- This stub axle takes the drive from a swinging shaft to one rear wheel of a 1/24 model car.
- Datum: the upright's inner face, outwards positive.
- Drive shaft: a 3 mm ball centred at -3 mm, its end cut flat 1.1 mm from its centre, with a 1 mm cross pin 6 mm long. It tilts and slides a little as the suspension moves.
- Bearings: 3 mm bore, inner rings 4.2 mm outside, outer faces at -0.6 and 4.3 mm.
- Outside them: a 0.3 mm shim, a 0.5 mm disc driven by two flats and a 1 mm spacer, all to stay on without the wheel.
- Wheel: 3 mm bore, flats 2.3 mm apart, hub 2.1 mm thick, outer face at about 8.75 mm, M2 nut.
- Peak torque 0.12 N m; 4,100 rpm; greased joint.
- Knock: 5 N sideways at the foot of a 27 mm tyre.
- Need: 600 a year.

Making cup and axle in one piece avoids a joint in the torque path. The cup is 5.8 mm across with a 3.1 mm bore, which guides the 3 mm ball and leaves walls of 1.35 mm. A 1.05 mm slot takes the pin, and a 3.7 mm lead-in at the mouth guides the ball in.

The mouth lies at -5 mm, 2 mm beyond the ball's centre, so the ball stays captive. The bore is 3.5 mm deep and leaves 0.4 mm behind the ball for sliding.

Torque presses the pin on the slot with about 120 / 4.4 = 27 N each side, or 20 MPa on the wall. The 1.9 mm E-clip groove sees 16 × 120 / (π × 1.9³) = 89 MPa in shear, and the knock bends it at 67.5 / 0.67 = 100 MPa. Tempered 42CrMo4, nickel-plated, suits both.

A 4 mm step keeps the cup off the bearing's shield. The wheel seat is 2.05 mm long, so the nut clamps the 2.1 mm hub. Journal and thread are turned first, then the cup; slot and flats are milled.

The model, in build123d:

```python
"""Rear axle."""

from functools import cache
from build123d import *

M16, M2, M4 = 1.6, 2, 4
PITCH = {M16: 0.35, M2: 0.4, M4: 0.5}
RELIEF = 0.85  # length of the groove or plain run-out between a cut thread and its shoulder
LEAD_IN = 0.2
FLANGE = 0.6
AXLE, AXLE_FLATS, AXLE_HEAD, AXLE_THREAD = 3, 2.3, (4, 0.5), 3.2  # the 3 mm seat with two flats takes 1/24 and 1/28 drift wheels
SHIM, DISC, CLIP_GROOVE, CLIP = (4, 0.3), 0.5, 1.9, (4.5, 0.5)
FRONT_SEAT, WHEEL_SPACER = 4, 1  # from the hub's outer face to the wheel nut
REAR_SEAT = FRONT_SEAT + WHEEL_SPACER  # a spacer before the rear clip makes all four seats 2.05 long, so the nuts clamp any thicker wheel hub
UPRIGHT_WIDTH = 3.7
DRIVE_CUP, DRIVE_BORE, DRIVE_MOUTH, DRIVE_SLOT = 5.8, 3.1, 3.7, 1.05  # gears and drive cups run in molybdenum grease
SLOT_STEP = 0.3  # a cup's slot ends that far above the floor of its bore
AXLE_CUP_END = -5
AXLE_BORE_DEPTH = 3.5
X, Y, Z = Vector(1, 0, 0), Vector(0, 1, 0), Vector(0, 0, 1)
ADD = Mode.ADD
CUT = Mode.SUBTRACT
SIDES = (1, -1)


def across(axis, at):
    """The sketch plane across an axis: its coordinates are y, z across X; x, z across Y; x, y across Z."""
    return {"X": Plane.YZ.offset(at), "Y": Plane.XZ.offset(-at), "Z": Plane.XY.offset(at)}[axis]


def outline(corners):
    """A closed outline; a third number at a corner rounds it."""
    with BuildSketch() as sketch:
        Polygon(*[c[:2] for c in corners], align=None)
        for c in corners:
            if len(c) > 2:
                fillet(sketch.vertices().sort_by_distance((c[0], c[1], 0))[0], c[2])
    return sketch.sketch


def oblong(u0, u1, v0, v1, radius=0):
    return outline([(u, v, radius) if radius else (u, v) for u, v in ((u0, v0), (u1, v0), (u1, v1), (u0, v1))])


def disc(d, at=(0, 0)):
    with BuildSketch() as sketch:
        with Locations(tuple(at)):
            Circle(d / 2)
    return sketch.sketch


def prism(sketch, axis, start, end, mode=ADD):
    extrude(across(axis, start) * sketch, amount=end - start, dir={"X": X, "Y": Y, "Z": Z}[axis], mode=mode)


def turned(profile, mode=ADD, place=Plane.XY):
    """Revolves corners (radius, z) about z; a corner (radius, z, "arc") is the middle of an arc between its neighbours."""
    with BuildSketch(Plane.XZ) as sketch:
        with BuildLine():
            for before, here, after in zip((profile[-1], *profile), profile, (*profile[1:], profile[0])):
                if len(here) > 2:
                    ThreePointArc(before, here[:2], after)
                elif len(after) == 2:
                    Line(here, after)
        make_face()
    revolve(place.location * sketch.sketch, Axis(place.origin, place.z_dir), mode=mode)


def thread_end(d, shoulder, tip):
    """The profile of a threaded end, from its shoulder through the relief to the axis at its tip."""
    way, root = (1 if tip > shoulder else -1), d / 2 - 0.65 * PITCH[d]
    flank = d / 2 - root
    return [(root, shoulder), (root, shoulder + way * RELIEF), (d / 2, shoulder + way * RELIEF), (d / 2, tip - way * flank), (root, tip), (0, tip)]


def disc_start(face):
    return face + FLANGE + SHIM[1]


def clip_start(face, seat):
    return disc_start(face) + DISC + seat - FRONT_SEAT + 0.05


def axle_outboard(face, seat):
    """The profile from the outer bearing on: clip groove, wheel seat and thread."""
    r, groove = AXLE / 2, clip_start(face, seat) - 0.02
    return [(r, groove), (CLIP_GROOVE / 2, groove), (CLIP_GROOVE / 2, groove + CLIP[1] + 0.05), (r, groove + CLIP[1] + 0.05), (r, face + seat),
        *thread_end(M2, face + seat, face + seat + AXLE_THREAD)]


def axle_flats(face, seat):
    for s in SIDES:
        prism(oblong(-2, 2, s * AXLE_FLATS / 2, s * 2), "Z", disc_start(face) - 0.1, face + seat, CUT)


def drive_socket(mouth, depth):
    """The bore, the lead-in and the slot of a drive cup, from its mouth."""
    z, way = sorted((mouth, mouth + depth)), depth / abs(depth)
    prism(disc(DRIVE_BORE), "Z", *z, CUT)
    turned([(0, mouth), (DRIVE_MOUTH / 2, mouth), (0, mouth + way * DRIVE_MOUTH / 2)], CUT)
    prism(oblong(-3, 3, -DRIVE_SLOT / 2, DRIVE_SLOT / 2), "Z", *sorted((mouth, mouth + depth - way * SLOT_STEP)), CUT)


@cache
def make_rear_axle():
    under, r = -FLANGE - 0.03, DRIVE_CUP / 2
    with BuildPart() as axle:
        turned([(0, AXLE_CUP_END), (r - LEAD_IN, AXLE_CUP_END), (r, AXLE_CUP_END + LEAD_IN), (r, under - 0.2), (AXLE_HEAD[0] / 2, under - 0.2),
            (AXLE_HEAD[0] / 2, under), (AXLE / 2, under), *axle_outboard(UPRIGHT_WIDTH, REAR_SEAT)])
        axle_flats(UPRIGHT_WIDTH, REAR_SEAT)
        drive_socket(AXLE_CUP_END, AXLE_BORE_DEPTH)
    return axle.part


result = make_rear_axle()
```
